Loose electronic parts wait in this tray until a vacuum nozzle collects them. Heights are from the machine's deck, positions from the tray's middle.

- Parts: up to 20 mm square; at least 24 places.
- Parts should rest at a height of 27 mm, the nozzle's usual picking level.
- Two support bars carry the tray at a height of 24 mm. Rims on them stand 68.3 mm to the front and rear.
- Four M4 countersunk screws pass through the tray and the bars into the deck, at x = ±95.5, y = ±62. Their heads must not stand proud.
- Free width: 220 mm. Nothing above 30 mm.
- A camera looks down on the parts, so the ground should be dark and dull.
- Load: a few grams a part. 300 a year.

Black carbon-filled ESD acetal gives the camera a dark ground, doesn't scratch the parts' leads and mills cleanly. At 300 a year a mould isn't worthwhile, so each tray is cut from sheet, taped flat to the machine's plate because it is thin and wide.

Plain acetal is an insulator, and the static charge that it holds can destroy chips. The ESD grade has a surface resistance of at most 10^9 ohm, and the four screws earth it to the deck. The deck's designer is asked to tap their four M4 holes after anodising, so that the threads are bare metal.

The tray is 5 mm thick. Pockets 2 mm deep leave a 3 mm floor, which puts the parts at 24 + 3 = 27 mm. The top is at 29 mm, below the limit.

Each pocket is 23 mm square, so a 20 mm part has 1.5 mm all round. Corner radii of 2.5 mm allow a 5 mm cutter and still clear that part's corners. At a pitch of 26 mm, seven by four pockets give 28 places with 3 mm walls.

The outline is 205 x 136 mm, with 0.3 mm to each rim. The countersinks lie outside the block of pockets.

CAD program (CadQuery, mm):

```python
"""Chip tray, of black carbon-filled ESD acetal; z is measured from its underside, 24 above the deck."""

import cadquery as cq

CLEAR = {2: 2.4, 2.5: 2.9, 3: 3.4, 4: 4.5, 5: 5.5}
WORK_Z = 27
TRAY = (205, 136, 5)
TRAY_Z = 24
TRAY_HOLES = (191, 124)

w, d, h = TRAY
floor = WORK_Z - TRAY_Z

pockets = (
    cq.Workplane("XY")
    .workplane(offset=floor)
    .rarray(26, 26, 7, 4)
    .rect(23, 23)
    .extrude(h - floor)
    .edges("|Z")
    .fillet(2.5)
)

result = (
    cq.Workplane("XY")
    .box(w, d, h, centered=(True, True, False))
    .edges("|Z")
    .fillet(2)
    .cut(pockets)
    .faces(">Z")
    .workplane(origin=(0, 0, h))
    .rarray(*TRAY_HOLES, 2, 2)
    .cskHole(CLEAR[4], 9, 90)  # ISO 10642 M4
)
```
